Inside a small robot's head, one part joins the roll servo to the face and the hair. Datum: midway between the ears, x sideways, y rearward, z up.

The servo's horn is a disc 18 mm across with two flats 16 apart, facing sideways. Its axis runs along y at x 0, z 6, and its front face is at y −21.1, with four tapped M2 holes on a 13 mm circle at 45° to the flats. It rolls the head 15° each way and stalls at 0.29 N m.

The face has a flat back at y −23.1, hollowed at least 3.9 mm deep within x ±12, with pilot holes at x ±15, z 2 for 2 mm screws driven from behind. The two hair shells have their inner sides at x ±24.2; 2 mm screws come in through them at y −13 and y 15, z 2. Neck parts behind the horn stay within x ±12.1. The robot falls over often. 100 a year.

Face, horn and hair lie in three directions, so I make a plate across the front with an arm running back along each side, sintered in PA12 as one piece.

The plate is 3 mm thick, from y −23.1 to −20.1. The horn sinks 1 mm into it and is clocked by its flats, which leaves 2 mm for the four countersunk screws: 1.05 mm of cone and 0.95 mm under it. At stall each carries only 290 / (4 x 6.5) = 11 N. Their heads end flush, and the face is hollow there: it sits flat on the plate to both sides of them. The plate rises to z 17 in the middle to surround the horn, and is lower at the sides.

The arms are 2 mm thick and 8 high, 0.1 mm inside the hair. That is too thin for a thread, so each screw gets a boss 5 mm across and 5 long, pointing inward. The bosses end at x ±19.1, 7 mm clear of the neck parts when the head is level.

The part in FreeCAD (millimetres):

```python
"""Head frame."""

import math
import FreeCAD as App
import Part
from FreeCAD import Vector

ROLL_Y, ROLL_H = -0.5, 6                 # head roll servo, from the datum midway between the ears
CASE = 13.5
SNUG = 0.1
GRIP = 2                                 # plastic in front of the horn; the screws' heads are sunk in it
HORN_D = 18
HORN_FLATS = 16
HORN_Z = 20.6
HORN_PCD = 13
HORN_HOLES = [(HORN_PCD / 2 * math.cos(math.radians(a)), HORN_PCD / 2 * math.sin(math.radians(a))) for a in range(45, 360, 90)]
SEAT_Z = HORN_Z + GRIP
CLEAR, PILOT, BOSS, SINK_D = 2.4, 1.6, 5, 4.5
HAIR_X = 25.5
HAIR_WALL = 1.3
HAIR_SCREWS = [(-13, 2), (15, 2)]
FACE_BACK = -23.1
FACE_SCREWS = [(-15, 2), (15, 2)]
X, Y, Z = Vector(1, 0, 0), Vector(0, 1, 0), Vector(0, 0, 1)
BOTH = (1, -1)


def pm(size):
    return (-size, size)


def block(x, y, z):
    return Part.makeBox(abs(x[1] - x[0]), abs(y[1] - y[0]), abs(z[1] - z[0]), Vector(min(x), min(y), min(z)))


def rod(points, way, d, length):
    """A boss or a hole that starts at each point."""
    return [Part.makeCylinder(d / 2, length, Vector(*p), way) for p in points]


def sink(points, way, d, depth):
    """A countersink or lead-in of 90 degrees, d across at each point."""
    return [Part.makeCone(d / 2, d / 2 - depth, depth, Vector(*p), way) for p in points]


def pilots(mouths, way, depth=7):
    return rod(mouths, way, PILOT, depth) + sink(mouths, way, PILOT + 0.6, 0.4)


def horn_seat(place):
    """The pocket that clocks a horn by its flats.
    Four countersunk screws carry the torque without play: 11 N each at stall, 3 MPa on their cones."""
    half, r = HORN_FLATS / 2 + SNUG, HORN_D / 2 + SNUG
    pocket = Part.makeCylinder(r, HORN_Z - CASE, Vector(0, 0, CASE))
    pocket = pocket.common(block(pm(HORN_D), pm(half), (CASE - 1, HORN_Z + 1)))
    seats = [(x, y, SEAT_Z) for x, y in HORN_HOLES]
    tools = [pocket] + rod(seats, -Z, CLEAR, GRIP + 0.3) + sink(seats, -Z, SINK_D, 1.2)
    return [tool.transformed(place.toMatrix()) for tool in tools]


HEAD_SERVO = App.Placement(Vector(0, ROLL_Y, ROLL_H), App.Rotation(Z, -X, -Y, "ZXY"))

# On the roll horn; carries face and hair
side, back = HAIR_X - HAIR_WALL - SNUG, FACE_BACK + 3
corners = [(-side, -4), (side, -4), (side, 7), (11, 9), (7, 17), (-7, 17), (-11, 9), (-side, 7)]
points = [Vector(x, FACE_BACK, z) for x, z in corners]
plate = Part.Face(Part.makePolygon(points + points[:1])).extrude(Y * (back - FACE_BACK))
top_corners = [
    e for e in plate.Edges
    if abs(abs(e.CenterOfMass.x) - 7) < 1e-3 and abs(e.CenterOfMass.z - 17) < 1e-3
]
plate = plate.makeFillet(4, top_corners)

solids, holes = [], []
for s in BOTH:
    solids.append(block((s * (side - 2), s * side), (back, 18.5), (-2, 6)))
    mouths = [(s * side, y, z) for y, z in HAIR_SCREWS]
    solids += rod(mouths, -X * s, BOSS, 5)
    holes += pilots(mouths, -X * s, 5)
holes += horn_seat(HEAD_SERVO)
holes += rod([(x, back, z) for x, z in FACE_SCREWS], -Y, CLEAR, 3 + 0.3)

chassis = plate.multiFuse(solids).removeSplitter()
for hole in holes:
    chassis = chassis.cut(hole)

result = chassis.removeSplitter()
Part.show(result)
```
